This part takes a robot joint's torque from its gear to the next link. Datum: the gear's output face, z toward the link.

- Gear: 85 mm outside, to be centred on; sixteen M4 threads on a 77 mm circle, the first on x, starting 10 mm behind the output face. That face has an O-ring in a groove from 66 to 69.6 mm across, and gets sealant round the screws.
- Link: a lip of 104 mm bore from z = 6.5, with a seat at z = 20. Sixteen radial M4 screws enter at z = 12.2, the first 11.25° from x. A 3 mm dowel stands 4 mm out of the seat at y = 47.4.
- Joint housing: its seal runs on a 100 mm diameter between z = 0.5 and 5.5.
- Motor shaft: its 24 mm tip ends at z = 4 and turns in a 24 × 32 × 4 seal that we hold.
- Cable tube: 17 mm outside, held on the axis, true to the gear.

Load: 204 N m peak, as torque or as bending, at up to 30 rpm. Grease must stay in and water out. 3,000 a year.

Everything here is round and must run true to the gear, so it is turned, then milled and drilled. 7075-T6 gives the many short M4 threads strength at low weight.

A rim 2 mm deep centres it on the gear's 85 mm diameter. The floor under the gear screws is 6 mm thick; at 204 N m each holds 204 / (16 × 0.0385) = 331 N by friction.

The spigot is 103.96 mm across, with a wall of 12.5 mm. The gear screws' heads need scallops in that wall, which thin it to 9.5 mm, less than the 11.2 mm that the radial holes need. The two patterns are therefore half a pitch apart, and each thread stays blind between scallops.

The 100 mm land for the housing's seal is hard-anodised 0.04 mm thick, with the fits and threads masked. Bare 7075-T6 has about 150 HB, while a lip seal wants some 45 HRC: grit under the lip would groove it and let water in. The layer has about 400 HV, or 41 HRC. That is enough here, as the 45 HRC are meant for up to 4 m/s, and at 30 rpm the land runs at 0.16 m/s. Half the layer grows outward, so the land is turned to 99.96 mm first, and polished to Ra 0.8 at 100 mm afterwards. A 32 mm seat holds the shaft's seal, and a hub gives the cable tube about 9 mm of press fit. A step in the end face takes an O-ring against the link.

The part in FreeCAD (millimetres):

```python
"""Large output flange. The gear's output face, the brief's z = 0, lies at z = -65 here, and the link is toward -z."""

import math
import FreeCAD as App
import Part
from FreeCAD import Vector

SHOULDER_OFFSET = 144.8
BAND_GAP = 0.5
LEDGE_DEPTH = 2.2  # under a lip's shoulder
GLAND_WIDTH = 2
GLAND_DEPTH = 1.2
PLAY = 0.04
PILOT_PLAY = 0.02
LEAD_IN = 0.4
PITCH = {2: 0.4, 2.5: 0.45, 3: 0.5, 4: 0.7, 5: 0.8, 6: 1, 8: 1.25}
CLEAR = {2.5: 2.9, 3: 3.4, 4: 4.5, 6: 6.6, 8: 8.4}
HEAD = {2.5: 4.5, 3: 5.5, 4: 7, 6: 10, 8: 13}  # ISO 4762


class Large:
    """Sizes of the whole joint, from which the flange takes its own. The joint's axis is z, with the output at -z."""
    end, neck = -71, 62
    mate = neck - SHOULDER_OFFSET  # shoulder of the piece that the output carries
    # everything from here on lies inside
    spigot_r = 52

    class lock:
        d, count, thread, z = 4, 16, 8.8, 5.6

    class dowel:
        d, length, r = 3, 8, 47.4

    land_r, hollow_r, hollow_z, hub_r, hub_z = 50, 39.5, -71, 19, -81  # the land is hard-anodised, and land_r includes the layer

    class gear:
        ring_r, front = 42.5, -65

    class output_screw:
        d, r, count, first = 4, 38.5, 16, 0

    class tip_seal:
        r, width = 16, 4

    class shaft:
        tip_r = 12

    class tube:
        r, bore_r = 8.5, 7


def turned(*corners):
    """Revolves an outline of (radius, z) about z."""
    points = [Vector(r, 0, z) for r, z in corners]
    face = Part.Face(Part.makePolygon(points + points[:1]))
    return face.revolve(Vector(0, 0, 0), Vector(0, 0, 1), 360)


def pos(x, y, z):
    return App.Placement(Vector(x, y, z), App.Rotation())


def turn(axis, angle):
    return App.Placement(Vector(0, 0, 0), App.Rotation(axis, angle))


def spaced(count, first=None):
    return [(180 / count if first is None else first) + 360 / count * k for k in range(count)]


def from_below(r, angles, z):
    return [turn(Vector(0, 0, 1), a) * pos(r, 0, z) * FLIP for a in angles]


def radial(r, angles, z):
    return [turn(Vector(0, 0, 1), a) * pos(r, 0, z) * turn(Vector(0, 1, 0), 90) for a in angles]


FLIP = turn(Vector(0, 1, 0), 180)  # about y, so that a cutter's seam faces the joint's axis


class Holes:
    """Like holes. Each place is a mouth, with z out of the metal; depth is that of the full diameter or the thread."""

    def __init__(self, places, d, depth, kind="drill"):  # or "ream", "tap"
        self.places = places
        self.d = d
        self.depth = depth
        self.kind = kind

    @property
    def drill(self):
        """Diameter of the drill, and how deep its point goes."""
        if self.kind == "tap":
            d, depth = self.d - PITCH[self.d], self.depth + 2 * PITCH[self.d]
        elif self.kind == "ream":
            d, depth = round(self.d - 0.1, 1), self.depth + 0.6
        else:
            d, depth = self.d, self.depth
        return round(d, 2), depth + d / 2 / math.tan(math.radians(59))

    def section(self):
        r, (d, point) = self.d / 2, self.drill
        wall = [(r, -self.depth)]
        if self.kind != "drill":
            wall += [(d / 2, -self.depth), (d / 2, d / 2 / math.tan(math.radians(59)) - point)]
        return [(0, 0.2), (r, 0.2), *wall, (0, -point)]


def drill(shape, groups):
    cutters = []
    for holes in groups.values():
        cutter = turned(*holes.section())
        cutters += [cutter.transformed(place.toMatrix()) for place in holes.places]
    return shape.cut(cutters)


def lock_places(s, r):
    return radial(r, spaced(s.lock.count), s.lock.z)


def spigot_corners(s, z=0):
    """From the end face over the O-ring's step to the spigot's diameter."""
    r, step, roof = s.spigot_r - PLAY / 2, s.spigot_r - GLAND_WIDTH, z - LEDGE_DEPTH + GLAND_DEPTH
    return [(step, z - LEDGE_DEPTH), (step, roof), (r - 0.3, roof), (r, roof + 0.3)]


def spigot_holes(s, frame):
    return {"lock threads": Holes([frame * p for p in lock_places(s, s.spigot_r)], s.lock.d, s.lock.thread, "tap"),
            "dowel hole": Holes([frame * pos(0, s.dowel.r, -LEDGE_DEPTH) * FLIP], s.dowel.d + 0.1, s.dowel.length / 2 + 0.5, "ream")}


def tip_z(s):
    """The rotor shaft's tip, and the back of the seal in the output flange that runs on it."""
    return s.gear.front - s.tip_seal.width


def tube_seat_z(s):
    return tip_z(s) - 1


def output_flange_corners(s):
    front, rim, pilot_r = s.mate - LEDGE_DEPTH, s.gear.front + 2, s.gear.ring_r + PILOT_PLAY / 2
    seal_r, clear_r, seat = s.tip_seal.r, s.shaft.tip_r + 1, tube_seat_z(s)
    return [(s.tube.bore_r + 0.3, s.hub_z + 0.7), (s.tube.bore_r + 1, s.hub_z), (s.hub_r, s.hub_z), (s.hub_r, s.hollow_z), (s.hollow_r, s.hollow_z),
            (s.hollow_r, front), *spigot_corners(s, s.mate), (s.spigot_r - PLAY / 2, s.end - BAND_GAP), (s.land_r, s.end - BAND_GAP),
            (s.land_r, rim - 1.5), (s.land_r - 0.6, rim), (pilot_r + LEAD_IN, rim), (pilot_r, rim - LEAD_IN), (pilot_r, s.gear.front),
            (seal_r + LEAD_IN, s.gear.front), (seal_r, s.gear.front - LEAD_IN), (seal_r, tip_z(s)), (clear_r, tip_z(s)), (clear_r, seat),
            (s.tube.r + LEAD_IN, seat), (s.tube.r, seat - LEAD_IN), (s.tube.r, s.hub_z + 1.5), (s.tube.bore_r + 0.3, s.hub_z + 1.5)]


def output_flange_holes(s):
    screw = s.output_screw
    return {"output screws": Holes(from_below(screw.r, spaced(screw.count, screw.first), s.hollow_z), CLEAR[screw.d], s.gear.front - s.hollow_z + 0.5),
            **spigot_holes(s, pos(0, 0, s.mate))}


def head_room(s):
    """The radius that each output screw's head keeps free; in the large flange it scallops the spigot's wall."""
    return HEAD[s.output_screw.d] / 2 + 0.5


s = Large

flange = turned(*output_flange_corners(s))
head = Part.makeCylinder(head_room(s), s.hollow_z - s.mate + LEDGE_DEPTH)
flange = flange.cut([head.transformed(place.toMatrix()) for place in output_flange_holes(s)["output screws"].places]).removeSplitter()
flange = drill(flange, output_flange_holes(s))

result = flange
Part.show(result)
```
